On a robot joint's motor shaft, at up to 3,030 rpm, one part must carry both the encoder's code disc and a slipping brake wheel. Measured from the face that backs the upper friction lining (z 0), the hollow aluminium shaft, bore 22, offers a Ø27.045 seat from −9.5, where a Ø30 shoulder stops the hub's foot, to 0.9; the Ø34 disc lies at z 2.4, centred by the shaft's own Ø24.94 spigot. Below the face come a Ø44 lining 0.5 thick, the wheel (bore 32, 2 thick), a second lining, a 1 mm thrust washer whose Ø32.2 opening has flats 30.2 apart, a 0.9 mm disc spring giving 168 N, a 0.5 mm shim and a 32 × 1.5 circlip to DIN 471. The clutch slips at 2.25 N·m. The foot must stay within Ø33 and above z −10.4. Yearly quantity: 2,400.

Disc and wheel both need to run true to the shaft, so the hub is turned from bar, with only its flats milled. 7075-T6 keeps the thin neck strong, expands with the aluminium shaft, and can be hard anodised where the steel wheel slips.

The Ø27 bore is 0.045 mm tight. That gives about 11 MPa, and over 10.4 mm at a friction of 0.15 a hold of 19 N·m against the clutch's 2.25. No key is needed.

A Ø44 flange, 1.8 mm thick, backs the upper lining, and a raised Ø34 seat carries the disc. The neck is Ø31.9, so the wheel turns freely on it. Two flats 30 mm apart drive the thrust washer. They run up from the foot and end 0.1 mm below the wheel, which therefore keeps a full round bearing.

The circlip's groove is 1.6 mm wide, with 2.6 mm of neck left below it to take the spring's force.

The part in CadQuery (millimetres):

```python
"""Large encoder hub."""

import cadquery as cq

STAR_T = 2
STAR_PLAY = 0.1
LINING_T = 0.5
THRUST_T = 1
HUB_FLAT = 1
SHIM_T, GROOVE_PLAY = 0.5, 0.1  # the clutch's shim is picked from 0.2 to 0.9 to suit its stack
HUB_H, HUB_RIM = 2.4, 1.8

star_root = 22
disc_d = 34
seat_d = 27
hub_d, spring_fitted, clip_d, clip_t, clip_land = 32, 0.9, 30.3, 1.5, 2.6

# heights from the underside of the hub's rim
star_z = -LINING_T - STAR_T
thrust_z = star_z - LINING_T - THRUST_T
spring_z = thrust_z - spring_fitted
shim_z = spring_z - SHIM_T
groove_z = shim_z - clip_t
foot = groove_z - clip_land

bore, neck, seat = seat_d / 2, (hub_d - STAR_PLAY) / 2, disc_d / 2

# Distance from the axis, and length from the hub's foot.
flat, length = hub_d / 2 - HUB_FLAT, star_z - 0.1 - foot

hub = (
    cq.Workplane("XZ")
    .polyline([
        (bore + 0.2, foot),
        (neck - 0.3, foot),
        (neck, foot + 0.3),
        (neck, 0),
        (star_root, 0),
        (star_root, HUB_RIM),
        (seat, HUB_RIM),
        (seat, HUB_H - 0.2),
        (seat - 0.2, HUB_H),
        (bore, HUB_H),
        (bore, foot + 0.2),
    ])
    .close()
    .revolve(360, (0, 0), (0, 1))
)

# The spring presses the circlip against the lower wall.
clip_groove = (
    cq.Workplane("XY", origin=(0, 0, groove_z))
    .circle(disc_d / 2)
    .circle(clip_d / 2)
    .extrude(shim_z + GROOVE_PLAY - groove_z)  # DIN 471
)

hub_flats = (
    cq.Workplane("XY", origin=(0, 0, foot))
    .pushPoints([(flat + HUB_FLAT, 0), (-flat - HUB_FLAT, 0)])
    .rect(2 * HUB_FLAT, hub_d)
    .extrude(length)
)

result = hub.cut(clip_groove).cut(hub_flats)
```
